Fingers and sleeves must stay out of the pulley in the elbow joint of a wearable arm lifter. The pulley turns between two plates, and the open rim needs a closing piece that also keeps the plates apart at their bolt.

Coordinates are from the elbow's axis, with x up the arm and y forward:
- The plates stand 14 mm apart. They are a disc of 49 mm radius with ears 60 mm wide, from x = -58 to x = 82.
- The pulley's rim has a radius of 43 mm.
- One M5 case bolt passes at (-47, 22).
- The upper arm's end block fills y = ±27 from x = 46.5 on. It has an M3 thread in its front edge at x = 64.
- The piece covers the front half; the rear half, with its bolt at (-47, -22), needs the same.
- It must come off with the plates in place, to reach the cable's end.
- 20 a year, for both halves.

To come out between fixed plates, the piece has to move straight forward. A rim that covers no more than half the circle has no undercut round the pulley and can do that. It ends 0.1 mm short of the centre line, so two of them meet with a 0.2 mm seam. Being alike on both faces, one shape turned over serves front and rear.

It is milled from 14 mm thick acetal, which is light and does no harm if the wire brushes it. The inner radius of 44 mm clears the pulley by 1 mm and leaves a 5 mm rim.

At the lower ear the material widens round the M5 hole, so the bolt clamps the plates on solid stock. At the other end a tail 3 mm thick lies along the arm's end block as far as x = 77. One M3 screw holds it there. With that screw and the case bolt out, the guard slides free.

The model, in CadQuery:

```python
"""Elbow guard. Half of the rim. It slides out from between the plates once its case bolt and the screw in its tail are out."""

import cadquery as cq

M3_CLEAR = 3.4
M5_CLEAR = 5.5
CASE_GAP = 14
EAR_HALF = 30
ROOT_HALF = 27
CASE_IN = CASE_GAP / 2
SHOULDER_R = 72
ELBOW_R = 49
ELBOW_EARS = (-58, 82)
ELBOW_WIRE = 41
ELBOW_BOLTS = [(-47, 22), (-47, -22)]
TAIL_SCREW_X = 64
GUARD_SEAM = 0.2
PULLEY_RIM = 2
GUARD_GAP = 1


def elbow_case():
    ears = (
        cq.Workplane("XY")
        .center(sum(ELBOW_EARS) / 2, 0)
        .rect(ELBOW_EARS[1] - ELBOW_EARS[0], 2 * EAR_HALF)
        .extrude(CASE_IN, both=True)
    )
    necks = cq.selectors.BoxSelector((-ELBOW_R, -ELBOW_R, -CASE_IN), (ELBOW_R, ELBOW_R, CASE_IN))
    return (
        cq.Workplane("XY")
        .circle(ELBOW_R)
        .extrude(CASE_IN, both=True)
        .union(ears)
        .edges("|Z")
        .edges(necks)
        .fillet(12)
        .edges("|Z and <X")
        .fillet(5)
    )


def elbow_guard():
    """The rim between a case's plates: close round the pulley, and open where the arm link comes in."""
    end = ELBOW_EARS[1] - 2 - 3
    pulley = cq.Workplane("XY").circle(ELBOW_WIRE + PULLEY_RIM + GUARD_GAP).extrude(CASE_GAP, both=True)
    arm_link = cq.Workplane("XY").box(2 * SHOULDER_R, 2 * ROOT_HALF, 2 * CASE_GAP, centered=(False, True, True))
    half = cq.Workplane("XY", origin=(ELBOW_EARS[0], GUARD_SEAM / 2, 0)).box(
        end - ELBOW_EARS[0], ELBOW_R, CASE_GAP, centered=(False, False, True)
    )
    return elbow_case().intersect(half).cut(pulley).cut(arm_link)


case_bolt = cq.Workplane("XY").center(*ELBOW_BOLTS[0]).circle(M5_CLEAR / 2).extrude(CASE_GAP, both=True)
tail_screw = cq.Workplane("XZ").center(TAIL_SCREW_X, 0).circle(M3_CLEAR / 2).extrude(-ELBOW_R)

result = elbow_guard().cut(case_bolt).cut(tail_screw)
```
